Twelve necklaces hang from this part on the back of a mirror door, with a load of up to 50 N. The middle 276 mm of the door is a glass pocket that can take no fastening; on either side there is a solid stile 15 mm thick, and the cabinet's inner walls are 183 mm from the door's centre line. The hooks are 2 mm wire with a 6 mm screw thread and stand 9 mm out from their seat; trays face them 29 mm from the door's back. The need is 40,000 a year.

The rail has to bridge the glass, so it is a 336 mm length of oak that lands on both stiles and ends 15 mm short of the walls. Countersunk holes 294 mm apart take 3 x 20 screws, which enter the stiles by 11 mm.

At 9 mm thick it holds the whole hook thread, and the hook tips stay 11 mm clear of the trays. Its 30 mm height gives room for two rows: the hooks step 22 mm along and alternate 12 mm in height, which parts neighbouring chains. With 50 N spread between the screws, the bending stress is 50 x 294 / 8 / 1,350 = 1.4 MPa.

The 1.4 mm pilots go right through, so the drill needs no depth setting. The long edges are rounded 2 mm.

The part in OpenSCAD (millimetres):

```openscad
// Door hook rail. The hooks go into the face at z = 0; the door's back is at z = -9, and Y runs up the door.

$fn = 96;

RAIL_H = 30;
RAIL_T = 9;
RAIL_R = 2;
HOOKS = 12;
HOOK_PITCH = 22;
HOOK_STAGGER = 12;
HOOK_PILOT = 1.4;
HOOK_SPOTS = [for (k = [0 : HOOKS - 1]) [(k - (HOOKS - 1) / 2) * HOOK_PITCH, pow(-1, k) * HOOK_STAGGER / 2]];
CLEAR_D = 3.2;
HEAD_D = 6;
RACK_X = 147;
DOOR_RAIL_L = 336;

eps = 0.01;

// A sawn length, with its long edges rounded if a radius is given.
module board(length, width, thickness, radius = 0) {
    translate([-length / 2, 0, -thickness / 2])
        rotate([90, 0, 90])
            linear_extrude(height = length)
                offset(r = radius)
                    offset(delta = -radius)
                        square([width, thickness], center = true);
}

module hole(d) {
    translate([0, 0, -RAIL_T - eps])
        cylinder(h = RAIL_T + 2 * eps, d = d);
}

// A through hole with a 90 degree countersink.
module csk_hole(d, head_d) {
    hole(d);
    translate([0, 0, -head_d / 2])
        cylinder(h = head_d / 2 + eps, r1 = 0, r2 = head_d / 2 + eps);
}

module rail() {
    difference() {
        board(DOOR_RAIL_L, RAIL_H, RAIL_T, RAIL_R);

        for (spot = HOOK_SPOTS)
            translate(spot)
                hole(HOOK_PILOT);

        for (x = [-RACK_X, RACK_X])
            translate([x, 0, 0])
                csk_hole(CLEAR_D, HEAD_D);
    }
}

rail();
```
